This part joins the turning output of a robot's elbow joint to the forearm at a right angle and leads the cables round the corner; 100 are needed a year, for outdoor use. With the crossing of elbow axis and forearm axis as datum, the output hub's face, 48 mm across with ten M6 threads on a 36 mm circle, lies 3 mm toward the upper arm, and a fixed gear case 90 mm across surrounds it, up to 9 mm from the datum, standing on a 115 mm flange at 58 mm; on the other side a cap with a 92.9 mm spigot and three M2.5 screws on a 98 mm circle closes the part at 62 mm, while the forearm tube, 69.43 mm across, ends 55 mm out, with six radial M4 threads 5 mm from its end and a slot for a 4 mm pin. The elbow gives up to 250 N m, a 15 mm cable tube passes the hub's middle, and a rubber boot 104 mm inside is stretched over the whole part; past the part's mouth it widens to 119 mm and laps the gear case's flange, which has a boot of its own, 118 mm across, with 0.5 mm of play all round.

A hollow T with a wall across its middle would be mostly chips if cut from solid, and 100 a year don't repay a die. So it is sand-cast in A356, with the seats machined.

The barrel is 104 mm outside, to suit the boot, and 93 mm inside. That clears the fixed gear case by 1.5 mm all round and takes the cap's spigot. An 8 mm web crosses it and is screwed to the hub by ten M6 screws, which at 10 kN each hold 10 x 10 kN x 0.15 x 0.018 m = 270 N m by friction; whether the cast web bears the 226 MPa under their heads is to be tested. A recess 0.7 mm deep centres the web on the hub.

With the cap off, a key reaches these screws, and fingers can lead the cables round the corner. The side branch leaves the barrel at 100 mm across and narrows to 80 mm at the forearm's socket, which is 15 mm deep. Its passage opens only behind the web, so the wall round the gear case stays whole under the boot.

CAD program (CadQuery, mm):

```python
"""Elbow. Its origin is where elbow axis and forearm axis cross; z points toward the upper arm, against the joint's own z below, and x along the forearm."""

import cadquery as cq

ELBOW_OFFSET = 128
OUT = 125
WIDE_OUTSIDE, WIDE_BORE = 100, 88.5
NARROW_OUTSIDE, NARROW_BORE, NARROW_EDGE = 80, 69.5, 5
RADIAL_SCREWS = 6
SUNK_BELOW = 0.4
SLIP = 0.04
GLUE_GAP = 0.05
PILOT = 0.7
PIN_D = 4
TIGHT = 0.02
TUBE_SEAT = 14.98  # 6702: in the rotor's hub, it centres the cable tube
BAND = 9
SKIRT_WALL = 5
BARREL, BACK, WEB = 104, 62, 8
GEAR_SHAFT, GEAR_FACE, FACE_PCD, FACE_N = 20, 48, 36, 10
FRONT = ELBOW_OFFSET - OUT
MOUTH, FLOOR, REACH = 54, 55, 70
CONE = (47, 54)
CLEAR = {4: 4.5, 6: 6.6}
SUNK_HEAD = 2.24  # ISO 10642, times the thread

band = BARREL - 1
skirt = band - 2 * SKIRT_WALL
web = FRONT - WEB

# Section planes: local x is the radius, local y runs along the axis
BARREL_SECTION = cq.Plane(origin=(0, 0, 0), xDir=(-1, 0, 0), normal=(0, 1, 0))
SIDE_SECTION = cq.Plane(origin=(0, 0, 0), xDir=(0, 0, -1), normal=(0, -1, 0))


def turn(section, plane=BARREL_SECTION):
    """Revolves an (r, z) section about z; its seam lies at -x, away from side sockets."""
    return cq.Workplane(plane).polyline(section).close().revolve(360, (0, 0, 0), (0, 1, 0))


def disc(d, z0, z1):
    return turn([(0, z0), (d / 2, z0), (d / 2, z1), (0, z1)])


def side_cone(wide, narrow, start, end):
    return turn([(0, 0), (wide / 2, 0), (wide / 2, start), (narrow / 2, end), (narrow / 2, REACH), (0, REACH)], SIDE_SECTION)


barrel = turn([
    (band / 2 - 0.5, -BACK), (band / 2, -BACK + 0.5),
    (band / 2, BAND - BACK), (BARREL / 2, BAND - BACK),
    (BARREL / 2, MOUTH), (skirt / 2 + 0.5, MOUTH), (skirt / 2, MOUTH - 0.5),
    (skirt / 2, FRONT + PILOT),
    # a face that seats on a reducer's output: pilot, relief round the cable tube, and the cable tube's seat
    ((GEAR_FACE + SLIP) / 2, FRONT + PILOT), ((GEAR_FACE + SLIP) / 2, FRONT),
    ((GEAR_SHAFT + 3) / 2, FRONT), ((GEAR_SHAFT + 3) / 2, FRONT - 1.5),
    ((TUBE_SEAT + GLUE_GAP) / 2, FRONT - 1.5), ((TUBE_SEAT + GLUE_GAP) / 2, web),
    (skirt / 2, web), (skirt / 2, -BACK + 0.5), (skirt / 2 + 0.5, -BACK),
])

branch = side_cone(WIDE_OUTSIDE, NARROW_OUTSIDE, *CONE).cut(disc(skirt + 2, -BACK, MOUTH))

# It opens into the barrel behind the web; ahead of that the wall stays shut round the gear case.
passage = side_cone(WIDE_BORE - 6, NARROW_BORE - 6, CONE[0] - 2, CONE[1] - 2).cut(disc(BARREL - 1, web - 3, MOUTH))

socket_bore = turn([
    (0, FLOOR), (NARROW_BORE / 2, FLOOR), (NARROW_BORE / 2, REACH - 0.5), (NARROW_BORE / 2 + 0.5, REACH), (0, REACH),
], SIDE_SECTION)

elbow = branch.union(barrel).cut(passage).cut(socket_bore)

# Screws into the reducer's output
face_holes = (
    cq.Workplane("XY", origin=(0, 0, web - 0.5))
    .polarArray(FACE_PCD / 2, 180 / FACE_N, 360, FACE_N)
    .circle(CLEAR[6] / 2)
    .extrude(WEB + 0.5)
)
elbow = elbow.cut(face_holes)

# Tapped holes for the cap: M2.5, 6 deep; a tap drill runs two pitches past its thread
for d, depth in ((2.5, 6), (2.5 - 0.45, 6 + 2 * 0.45)):
    cap_holes = (
        cq.Workplane("XY", origin=(0, 0, -BACK - 0.5))
        .polarArray((band - SKIRT_WALL) / 2, 0, 360, 3)
        .circle(d / 2)
        .extrude(depth + 0.5)
    )
    elbow = elbow.cut(cap_holes)

# Countersunk radial screws in the socket
x = FLOOR + NARROW_EDGE
top = NARROW_OUTSIDE / 2 + 0.5
bottom = NARROW_BORE / 2 - 1
hole_r = CLEAR[4] / 2
sunk_r = (SUNK_HEAD * 4 + 2 * SUNK_BELOW) / 2 + 0.5
screw_hole = (
    cq.Workplane("XZ", origin=(x, 0, 0))
    .polyline([(0, bottom), (hole_r, bottom), (hole_r, top - sunk_r + hole_r), (sunk_r, top), (0, top)])
    .close()
    .revolve(360, (0, 0, 0), (0, 1, 0))
)
for k in range(RADIAL_SCREWS):
    angle = (180 + k * 360) / RADIAL_SCREWS
    elbow = elbow.cut(screw_hole.rotate((0, 0, 0), (1, 0, 0), angle))

# Reamed pin hole
pin_hole = cq.Workplane("XY", origin=(x, 0, -top)).circle((PIN_D - TIGHT) / 2).extrude(top - bottom)
elbow = elbow.cut(pin_hole)

result = elbow
```
